This case carries the right wheel's motor and gears in a robot vacuum, and is also its suspension arm. Datum: the axle, at the case's outer plane; x rearward, y up, depth inward, in mm.

- Axle bush: 8 across, depth −1.5 to 2.5. The hollow wheel's inner edge runs at depth −1, its hub at −2.8.
- Gear pin: 2 mm, at (−14.5, −3), foot at depth 1.2.
- Gear tips: 10.9 radius at the axle, 8.4 at the pin.
- Motor: face at x −28.6, axis at y 8.1, depth 12.5; boss 6.4; two M3 threads 17 apart, one above the other.
- Pivot: 3 mm pin at (−45, −10.5), between cheeks at depths −0.6 and 26.8; swing 6°.
- Wheel down, at the end of the swing: the case lands on the chassis floor at y −19, and must have pressed down the lift switch's lever, whose free tip is at (17.9, −4.4), depth 3.4 to 6.6.
- Spring, 7 inside, seated at (−1, 14.6), depth 9; fixed stop above it at y 19.
- A cover joins at depth 9.

Worst load: 55 N upward at the tyre, depth −9. Hair and grit. 100,000 a year.

One moulding has to hold axle, gear pin, motor and pivot true to each other, so I make it an ABS tray with 2 mm floor and walls, split from its cover at depth 9. A 1 mm lip locates the cover, and three lugs take its screws; the rear one also presses the lift switch's lever.

The bush presses into a 7.97 mm seat against a 1 mm shoulder. Its boss ends at depth −2.5, so it reaches 1.5 mm into the wheel and keeps hair off the axle.

The arm to the pivot is a channel with two crossed ribs. Its tube is 26.8 mm long, 0.3 mm short of each cheek, and grips the pin over 12 mm; the rest is relieved.

The spring sits round a 6 mm peg, half on the case and half on the cover, whose end meets the stop. There 55 × 45 / 44 = 56 N on 28 mm² is 2 MPa.

The load also stands 18 mm outboard of that stop, and the arm and the pin take the twist: 55 × 18 = 990 N·mm. A 6 mm seat for the pin would see 6 × 990 / (3 × 6²) = 55 MPa, where ABS yields at about 40; so it is 12 mm long, from depth 6 to 18, which brings it to 14 MPa. An open channel, 49 mm⁴ in torsion, would see 990 × 2 / 49 = 40 MPa of shear, where ABS yields at about 24; its stiff ends would ease that, but not by enough to trust. So two crossed ribs, 1.2 mm thick at the root and as deep as the channel, brace it from corner to corner. Between the stiff ends the side walls, 23 mm³ each, bend in opposite ways, and yield at a twist of 40 × 23 × 7.9 / 5.8 = 1250 N·mm; the ribs, 15 mm³ each, add 40 × 15 × 6.2 / 6.6 = 560. Together that is 1.8 times the load's 990.

The motor's flange stands across the draw, so its three holes need a side core.

CAD program (CadQuery, mm):

```python
"""Right gear case."""

import math
import cadquery as cq

WALL = 2
THIN = 1.6
DRAFT = 1
FINE = 0.7
PRESS = 0.03
SMALL_PILOT = 1.75
SMALL_BOSS = 4.8
SIDES = (-1, 1)
MODULE = 0.6
SLACK = 0.1
WORM_WHEEL = 26
PINION = 14
FINAL = 35
WORM_D = 6.4
PINION_W = 6
WORM_WHEEL_W = 4
PIN_D = 2
PIN_FOOT = 3.3
WORM_OFFSET = (WORM_D + MODULE * WORM_WHEEL) / 2 + SLACK
MESH_Z = PINION_W + WORM_WHEEL_W / 2
MOTORS = {"wheel": (24.4, 24.4, 30.8, 6.4, 1.7, 12.5, 17, 3)}
TRACK = 220
TYRE_W = 16
CASE_Y = TRACK / 2 - TYRE_W / 2 - 1
AXLE_D = 4
BUSH_D = 8
BUSH_L = 4
IDLER_DROP, SPLIT, IDLER_Z, CASE_DEPTH, WORM_REACH = 3, 9, 4.5, 18.6, 14.3
IDLER = (-math.sqrt((MODULE * (PINION + FINAL) / 2 + SLACK) ** 2 - IDLER_DROP**2), -IDLER_DROP)
MOTOR_X, MOTOR_Y = IDLER[0] - WORM_REACH, IDLER[1] + WORM_OFFSET
PIVOT = (-45, -10.5)
PIVOT_D = 3
PIVOT_L = 32
PIVOT_SEAT = (6, 18)  # the pin is gripped between these depths
CASE_SCREWS, BUSH_Z = [(-9, 19.4), (18, 2.5), (-25, -13.3)], (-1.5, 14.9)
SPRING_X = -1
SPRING_SEAT = 14.6
BUMP_STOP = 19
HOOD_Y = (72, 103.6)


def tan(degrees):
    return math.tan(math.radians(degrees))


def polar(r, degrees, centre=(0, 0)):
    return centre[0] + r * math.cos(math.radians(degrees)), centre[1] + r * math.sin(math.radians(degrees))


def rectangle(x0, x1, y0, y1, z0, z1, draft=DRAFT, r=0):
    """A block from z0 up or down to z1; it narrows on the way by the draft, and r rounds its corners."""
    outline = cq.Sketch().rect(abs(x1 - x0), abs(y1 - y0))
    if r:
        outline = outline.vertices().fillet(r).reset()
    return (
        cq.Workplane("XY", origin=((x0 + x1) / 2, (y0 + y1) / 2, z0))
        .placeSketch(outline)
        .extrude(z1 - z0, taper=draft)
    )


def slot(start, end, d, z0, z1, draft=DRAFT):
    dx, dy = end[0] - start[0], end[1] - start[1]
    return (
        cq.Workplane("XY", origin=((start[0] + end[0]) / 2, (start[1] + end[1]) / 2, z0))
        .slot2D(math.hypot(dx, dy) + d, d, math.degrees(math.atan2(dy, dx)))
        .extrude(z1 - z0, taper=draft)
    )


def polygon(*corners, z0, z1, draft=DRAFT, grow=0):
    """A third number rounds a corner."""
    outline = cq.Wire.makePolygon([cq.Vector(corner[0], corner[1]) for corner in corners], close=True)
    if grow:
        outline = outline.offset2D(grow, "intersection")[0]
    for x, y, radius in (corner for corner in corners if len(corner) > 2):
        nearest = min(outline.Vertices(), key=lambda v: math.hypot(v.X - x, v.Y - y))
        outline = outline.fillet2D(radius + grow, [nearest])
    return cq.Workplane("XY").add(outline).toPending().extrude(z1 - z0, taper=draft).translate((0, 0, z0))


def posts(places, d, z0, z1, draft=FINE):
    """Round posts from z0 up or down to z1, where they are d across."""
    return (
        cq.Workplane("XY", origin=(0, 0, z0))
        .pushPoints(places)
        .circle(d / 2 + abs(z1 - z0) * tan(draft))
        .extrude(z1 - z0, taper=draft)
    )


def holes(places, d, z0, z1, draft=0):
    return posts(places, d, z0, z1, draft)


def pilots(places, d, mouth, floor):
    """Cored holes for thread-forming screws, d across half-way down."""
    return posts(places, d - abs(floor - mouth) * tan(FINE), mouth, floor, FINE)


def lead_in(places, d, mouth, floor):
    """A conical entry to a bore."""
    return holes(places, d, mouth, floor, 20)


def case_room(z0, z1, draft=DRAFT, grow=0):
    """The room for the wheel's gears."""
    front = MOTOR_X + WALL
    gears = polygon(
        (front, -4.2), (-19.5, -12.3, 8), (12.2, -12.3, 11.9), (12.2, 12.3, 11.9), (front, 12.3),
        z0=z0, z1=z1, draft=draft, grow=grow,
    )
    # the sloping side runs on into the room for the gears
    worm = polygon(
        (front, 9.93), (-0.7, 9.93), (-21.5, 20.2, 3), (front, 20.2),
        z0=z0, z1=z1, draft=draft, grow=grow,
    )
    return gears.union(worm)


worm_z, (pitch, thread) = IDLER_Z + MESH_Z, MOTORS["wheel"][6:]

# the arm, a channel
case = slot(PIVOT, (MOTOR_X + 5, PIVOT[1]), 9.6, SPLIT, 0)
case = case.cut(
    rectangle(PIVOT[0] + 5.2, MOTOR_X + 0.6, PIVOT[1] - 3.1, PIVOT[1] + 3.1, SPLIT, WALL, r=1)
)
for way in SIDES:  # crossed ribs brace the channel against twist
    case = case.union(
        slot((PIVOT[0] + 5.2, PIVOT[1] - way * 3.1), (MOTOR_X + 0.6, PIVOT[1] + way * 3.1), 1.2, 1, SPLIT, FINE)
    )
case = case.union(case_room(SPLIT, 0, grow=WALL))
case = case.union(case_room(SPLIT, SPLIT + 1, 0, WALL / 2 - 0.03))  # lip that locates the cover

# Lugs for screws, each tied to the wall.
for x, y in CASE_SCREWS:
    inward = polar(4, math.degrees(math.atan2(-y, -6 - x)), (x, y))
    case = case.union(slot((x, y), inward, SMALL_BOSS, SPLIT, WALL))

# Half of the suspension spring's seat and peg, below the split.
case = case.union(
    rectangle(SPRING_X - 4.6, SPRING_X + 4.6, SPRING_SEAT - 2, SPRING_SEAT, SPLIT, WALL, FINE)
)
peg = (
    cq.Workplane("XZ", origin=(SPRING_X, SPRING_SEAT - 1, SPLIT))
    .moveTo(-3, 0)
    .threePointArc((0, -3), (3, 0))
    .close()
    .extrude(-(BUMP_STOP - SPRING_SEAT + 1))
)
case = case.union(peg)
case = case.cut(case_room(SPLIT + 1, WALL))

# the motor's flange
case = case.union(
    rectangle(MOTOR_X, MOTOR_X + WALL + 0.1, MOTOR_Y - 13, MOTOR_Y + 13.5, SPLIT - 1, worm_z + 9.5, FINE)
)
case = case.cut(
    rectangle(MOTOR_X - 5, MOTOR_X + 0.2, MOTOR_Y - 12.6, MOTOR_Y + 16, -1, 2 * CASE_DEPTH, 0)
)

case = (
    case.union(posts([PIVOT], 6.6, SPLIT - 1, CASE_Y - HOOD_Y[0] - 2.5))
    .union(posts([PIVOT], 6.6, 1, -0.3, 0))
    .union(posts([(0, 0)], BUSH_D + 2 * THIN, 1, BUSH_Z[0] + BUSH_L, 0))
    .union(posts([(0, 0)], BUSH_D + 2 * THIN, 1, BUSH_Z[0] - 1, DRAFT))
    .union(posts([IDLER], 5, 1, IDLER_Z - 0.2, DRAFT))
    .cut(holes([(0, 0)], BUSH_D - PRESS, SPLIT, BUSH_Z[0]))
    .cut(lead_in([(0, 0)], BUSH_D - PRESS, BUSH_Z[0] + BUSH_L, BUSH_Z[0] + BUSH_L - 1.1))
    .cut(holes([(0, 0)], AXLE_D + 1, SPLIT, -TYRE_W))
    .cut(holes([IDLER], PIN_D - PRESS, SPLIT, IDLER_Z - PIN_FOOT))
    .cut(holes([PIVOT], PIVOT_D - 2 * PRESS, -1, PIVOT_L))
)
for mouth, seat in ((-1, PIVOT_SEAT[0]), (PIVOT_L, PIVOT_SEAT[1])):
    case = case.cut(holes([PIVOT], PIVOT_D + 0.5, mouth, seat, FINE))
case = case.cut(pilots(CASE_SCREWS, SMALL_PILOT, SPLIT, SPLIT - 5.6))

flange = cq.Workplane("YZ", origin=(MOTOR_X - 1, MOTOR_Y, worm_z))
case = case.cut(flange.circle((MOTORS["wheel"][3] + 0.1) / 2).extrude(WALL + 1.5))
for way in SIDES:
    screw = cq.Workplane("YZ", origin=(MOTOR_X - 1, MOTOR_Y + way * pitch / 2, worm_z))
    case = case.cut(screw.circle((thread + 0.3) / 2).extrude(WALL + 1.5))

result = case
```
